- Two raised eyes on stalks for the nose of a small toy crab.
- Measure from the table under mid-body: x to tail, y right, z up, mm.
- Back shell: two round-topped arches in its nose, centred at y ±3.8, each 4.0 wide and 3.6 high above the joint at z 17.5. They run from the outer skin, near x −16, back to x −13.2. The outside should look closed once the eyes are in.
- They are fitted from below before the belly shell closes the arches at z 17.5.
- Behind the arches the shell is hollow.
- Height limit: z 30. The claws leave a gap of about 16 between their tips ahead of the nose.
- Handled by children of 8 and over; falls of 0.1 J. Sun to 50 °C.
- 100,000 toys a year, one pair each.

A single eye is tiny and easy to fit crooked. I join the pair with a 2.1 mm bar that hides inside the shell, so one ABS moulding sets both at once.

Each stalk stands on a plug, 3.8 mm wide and 3.5 mm high, which leaves 0.1 mm round it for cement. The plug's outer face follows the curve of the back, so the arch looks closed. Once the belly shell is on, the plugs can't drop out.

The stalks thin to 1.1 mm, a little under the 1.2 mm given at each end of the thin part, swell to about 2.3 mm at the eyes and end at z 26. A gusset blends each stalk into its plug, which moves the weakest section up to the thin part. There the section modulus is 0.13 mm³, about 5.7 mm from the tip, so it yields at 45 × 0.13 / 5.7 = 1.0 N. That is weak, and the price of slim stalks.

The mould opens fore and aft, with the gate under the hidden bar. That sets the gusset's size: it is 2.2 mm high and reaches the plug's outer side at y ±5.7. One 1.6 mm high that stopped at ±5.6 would leave an undercut of about 0.2 mm behind each stalk's lower edge, in front of the plug.

The model, in build123d:

```python
"""Eyes. Both stalks in one moulding."""

import functools
import itertools
import math
from build123d import *

PLAY = 0.1  # a side: the scatter of a moulding, filled with cement
SEAM_Z = 17.5
SEAM = (16.3, 16.9, 17.9, 18.3, 17.9, 17.2, 16.5, 15.8, 15.3)
RIM = (13.4, 13.7, 14.0, 13.8, 14.1, 15.0, 15.5, 14.9, 14.4)
SEAT_Z = 22.4  # the top of the back over the middle of the body, where a clear dome sits
SEAT_TILT = 8.5  # it falls toward the tail
SEAT_MARGIN = 0.3
BACK_FULLNESS = 3.2
EYE = ((-12.9, 0, 18.7, 2.1), (-13.3, 1.5, 18.7, 2.1), (-14.3, 2.6, 18.7, 2.1), (-15.7, 3.5, 18.7, 2.1),
       (-16.9, 4.8, 19.3, 1.5), (-17.2, 6.2, 20.6, 1.2), (-17.0, 7.5, 21.8, 1.2), (-16.8, 8.1, 22.6, 1.8),
       (-16.5, 8.8, 23.9, 2.3), (-16.3, 9.3, 24.9, 2.2), (-16.2, 9.6, 25.6, 1.6), (-16.2, 9.8, 26.0, 0.6))
ARCH_Y, ARCH_W, ARCH_H = 3.8, 4, 3.6  # each stalk stands on a plug that fills an arch in the nose
PLUG_BACK_X = -13.3
# The gusset blends the stalk into its plug and leaves no undercut behind it; the arch's outline trims its outer end
GUSSET, GUSSET_H = ((-15.7, 3.5, 18.7), (-16.9, 4.8, 19.3), (-17.1, 5.8, 20.0)), 2.2
SLOPE = math.tan(math.radians(SEAT_TILT))


def ring(radii, z, slope=0.0, grow=0.0, share=1.0, shift=0.0):
    """A section of the body: the outline grown by grow and scaled by share, at height z, falling toward the tail by slope."""
    points = []
    for k, r in enumerate((*radii[::-1], *radii[1:-1])):
        x, y = ((r + grow) * share * f(k * math.pi / 8) for f in (math.cos, math.sin))
        points.append(Vector(x + shift, y, z - slope * (x + shift)))
    return Face(Wire([Edge.make_spline(points, periodic=True, parameters=list(range(len(points) + 1)))]))


def evenly(rails, count):
    """Points at even steps along smooth rails through the given ones: a loft through uneven sections bulges."""
    rungs = list(zip(*rails))
    run = [0, *itertools.accumulate(sum((q - p).length for p, q in zip(a, b)) for a, b in zip(rungs, rungs[1:]))]
    curves = [Edge.make_spline(rail, parameters=run).geom_adaptor() for rail in rails]
    return [[Vector(curve.Value(run[-1] * k / (count - 1))) for curve in curves] for k in range(count)]


def both_sides(shape):
    return [shape, shape.mirror(Plane.XZ)]


@functools.cache
def back(wall=0.0):
    """The back from the seam up to the dome's seat; with wall, the room under it."""
    sections = []
    for f in (0, 0.2, 0.4, 0.55, 0.7, 0.85, 1):
        rise = f * (1 - wall / (SEAT_Z - SEAM_Z))
        drawn_in = 0.08 * rise + 0.92 * rise ** BACK_FULLNESS
        radii = [s + (r + SEAT_MARGIN - s) * drawn_in - wall * (1 + rise ** 3 * (s - r) / 8) for s, r in zip(SEAM, RIM)]
        sections.append(ring(radii, SEAM_Z + f * (SEAT_Z - wall - SEAM_Z), SLOPE * f))
    with BuildPart() as skin:
        loft(sections)
    return skin.part


@functools.cache
def eye_arch(play, back_x):
    """The outline of the right eye's plug, grown by play and open toward the seam, from before the nose back to back_x."""
    with BuildPart() as arch:
        with BuildSketch(Plane.YZ.offset(back_x)):
            with Locations((ARCH_Y, SEAM_Z)):
                SlotOverall(2 * (ARCH_H - PLAY + play), ARCH_W - 2 * (PLAY - play), rotation=90)
        extrude(amount=-SEAM[0] - 3 - back_x)
    return arch.part


rows = [*((x, -y, z, d) for x, y, z, d in EYE[:0:-1]), *EYE]
line = evenly([[Vector(x, y, z) for x, y, z, _ in rows], [Vector(x + d, y, z) for x, y, z, d in rows]], 71)
turns = [0.25 + k * (math.tau - 0.5) / 12 for k in range(13)]
sections, under = [], Vector(0, -1, 0)
for k, (place, offset) in enumerate(line):
    way = (line[min(k + 1, len(line) - 1)][0] - line[max(k - 1, 0)][0]).normalized()
    under = (under - way * under.dot(way)).normalized()
    rim = [place + (under * math.cos(t) + way.cross(under) * math.sin(t)) * ((offset - place).length / 2) for t in turns]
    sections.append(Face(Wire([Edge.make_spline(rim, parameters=turns), Edge.make_line(rim[-1], rim[0])])))
with BuildPart() as plug:
    for x, y, z in GUSSET:
        with BuildSketch(Plane.XZ.offset(-y)):
            with Locations((x, z)):
                Rectangle(PLUG_BACK_X - x, GUSSET_H, align=(Align.MIN, Align.CENTER))
    loft(ruled=True)
    add(back())
    add(eye_arch(0, PLUG_BACK_X), mode=Mode.INTERSECT)
with BuildPart() as eyes:
    loft(sections)
    add(both_sides(plug.part))

result = eyes.part
```
